This cover closes the left side of a small robot's head and gives it an ear with a fin that pupils recognise. It is fixed for good to the head's middle body, whose flat edge has an outline about 43 mm deep and 35 mm high. Two 3 mm dowels stand 3 mm out of that edge. From the neck's axis at its seat, one is 5 mm forward and 31 mm up, the other 19 mm back and 12 mm up. A lamp's flange overhangs the joint by 0.2 mm, 18.5 mm up and about 11 mm forward, and it must slide 10 mm fore and aft there during assembly. The robot falls on its side now and then. Yearly need: 200.

The cover carries little but is seen and knocked, and 200 a year do not pay for a mould. I print it in ABS on its rim, so that support marks stay in the hidden hollow and on the fin's inner face. The layers then lie in the fin's plane, which suits a thin fin.

It follows the head's outline, 5.3 mm thick, with the outer edge rounded to 4.5 mm. A 3.3 mm deep hollow leaves a 2 mm outer wall, 1.6 mm at the rounded edge, and a 3 mm rim to seat on the head; the dowels are glued. The same hollow clears the lamp's flange over its whole slide.

Two 7.5 mm bosses remain in the hollow, with 3.1 mm holes 3.3 mm deep, so the dowels cannot bottom before the rim seats.

The ear is a 19 mm disc, 2.5 mm high, blended into the side. The fin stands 1.6 mm proud and rises to 38.8 mm, clear of the crown, where it is 2.1 mm thick.

CAD program (FreeCAD, mm):

```python
"""Head side left."""

import FreeCAD as App
import Part
from FreeCAD import Vector

FLOOR_PLAY = 0.3  # past a dowel's end, so that the rim seats first
SIDE_T = 5.3
SIDE_EDGE = 4.5
CHIN, NOSE, BROW, CROWN, POLL, NAPE, JAW = (-19.3, 0), (-17, 17), (-12.7, 35.3), (7, 34.4), (24.5, 30), (24.5, 8), (1, 0)
HEAD_CORNERS = {CHIN: 8, BROW: 5.5, POLL: 12, NAPE: 11, JAW: 30}
EAR_AT, EAR_D, EAR_H, EAR_BLEND, FIN_T = (7.4, 18.4), 19, 2.5, 1.2, 1.6
SIDE_RIM, SIDE_HOLLOW = 3, 3.3
FIN = [(3, 26.5), (19.5, 38.8), (24.5, 38.8), (24, 26), (17, 17)]
DOWEL_D = 3
DOWEL_OUT = 3
DOWEL_BOSS = 6.5
DOWELS = [(-5, 31), (19, 12)]
X = Vector(1, 0, 0)


def yz(point, x=0):
    return Vector(x, *point)


def depth(side, point):
    """How far the point lies inside a side of the outline, and the way inward."""
    if isinstance(side, Part.LineSegment):
        inward = (side.EndPoint - side.StartPoint).cross(X)
        inward.normalize()
        return (point - side.StartPoint).dot(inward), inward
    inward = side.Center - point
    distance = side.Radius - inward.Length
    inward.normalize()
    return distance, inward


def rounding(before, after, corner, radius):
    """Start, middle and end of the arc that rounds the corner between two sides."""
    centre = yz(corner)
    for _ in range(12):  # step to the point that lies a radius inside both sides
        d1, n1 = depth(before, centre)
        d2, n2 = depth(after, centre)
        k = n1.cross(n2)
        centre = centre + n2.cross(k) * ((radius - d1) / k.dot(k)) + k.cross(n1) * ((radius - d2) / k.dot(k))
    n1 = depth(before, centre)[1]
    n2 = depth(after, centre)[1]
    middle = n1 + n2
    middle.normalize()
    return centre - n1 * radius, centre - middle * radius, centre - n2 * radius


def head_outline():
    sides = [
        Part.Circle(yz(CHIN), yz(NOSE), yz(BROW)),
        Part.Circle(yz(BROW), yz(CROWN), yz(POLL)),
        Part.LineSegment(yz(POLL), yz(NAPE)),
        Part.LineSegment(yz(NAPE), yz(JAW)),
        Part.LineSegment(yz(JAW), yz(CHIN)),
    ]
    chin, brow, poll, nape, jaw = [
        rounding(sides[i - 1], sides[i], corner, radius)
        for i, (corner, radius) in enumerate(HEAD_CORNERS.items())
    ]
    curves = [
        Part.Arc(*chin),
        Part.Arc(chin[2], yz(NOSE), brow[0]),
        Part.Arc(*brow),
        Part.Arc(brow[2], yz(CROWN), poll[0]),
        Part.Arc(*poll),
        Part.LineSegment(poll[2], nape[0]),
        Part.Arc(*nape),
        Part.LineSegment(nape[2], jaw[0]),
        Part.Arc(*jaw),
        Part.LineSegment(jaw[2], chin[0]),
    ]
    return Part.Face(Part.Wire([curve.toShape() for curve in curves]))


def ear_boss():
    """A disc that blends into the head's side."""
    r = EAR_D / 2
    edge = 0.5
    s = 0.5 ** 0.5

    def at(radius, height):
        return Vector(SIDE_T + height, EAR_AT[0], EAR_AT[1] + radius)

    curves = [
        Part.LineSegment(at(0, 0), at(r + EAR_BLEND, 0)),
        Part.Arc(at(r + EAR_BLEND, 0), at(r + EAR_BLEND * (1 - s), EAR_BLEND * (1 - s)), at(r, EAR_BLEND)),
        Part.LineSegment(at(r, EAR_BLEND), at(r, EAR_H - edge)),
        Part.Arc(at(r, EAR_H - edge), at(r - edge * (1 - s), EAR_H - edge * (1 - s)), at(r - edge, EAR_H)),
        Part.LineSegment(at(r - edge, EAR_H), at(0, EAR_H)),
        Part.LineSegment(at(0, EAR_H), at(0, 0)),
    ]
    profile = Part.Face(Part.Wire([curve.toShape() for curve in curves]))
    return profile.revolve(at(0, 0), X, 360)


def head_side():
    """Its inner face lies on x = 0."""
    outline = head_outline()
    part = outline.extrude(X * SIDE_T)
    part = part.makeFillet(SIDE_EDGE, [e for e in part.Edges if e.CenterOfMass.x > SIDE_T - 0.01])

    fin = Part.Face(Part.makePolygon([yz(p, SIDE_T + FIN_T) for p in FIN + FIN[:1]]))
    fin = fin.extrude(X * -(FIN_T + 0.5))
    corners = [e for e in fin.Edges if (round(e.CenterOfMass.y, 3), round(e.CenterOfMass.z, 3)) in FIN[1:4]]
    fin = fin.makeFillet(1.5, corners)
    part = part.fuse(fin).removeSplitter()
    part = part.fuse(ear_boss()).removeSplitter()

    # hollow, but for the dowels' bosses
    hollow = outline.makeOffset2D(-SIDE_RIM).extrude(X * SIDE_HOLLOW)
    for dowel in DOWELS:
        hollow = hollow.cut(Part.makeCylinder(DOWEL_BOSS / 2 + 0.5, SIDE_HOLLOW + 2, yz(dowel, -1), X))
    return part.cut(hollow)


part = head_side()
for dowel in DOWELS:
    part = part.cut(Part.makeCylinder(DOWEL_D / 2 + 0.05, DOWEL_OUT + FLOOR_PLAY, yz(dowel), X))

result = part.removeSplitter()
Part.show(result)
```
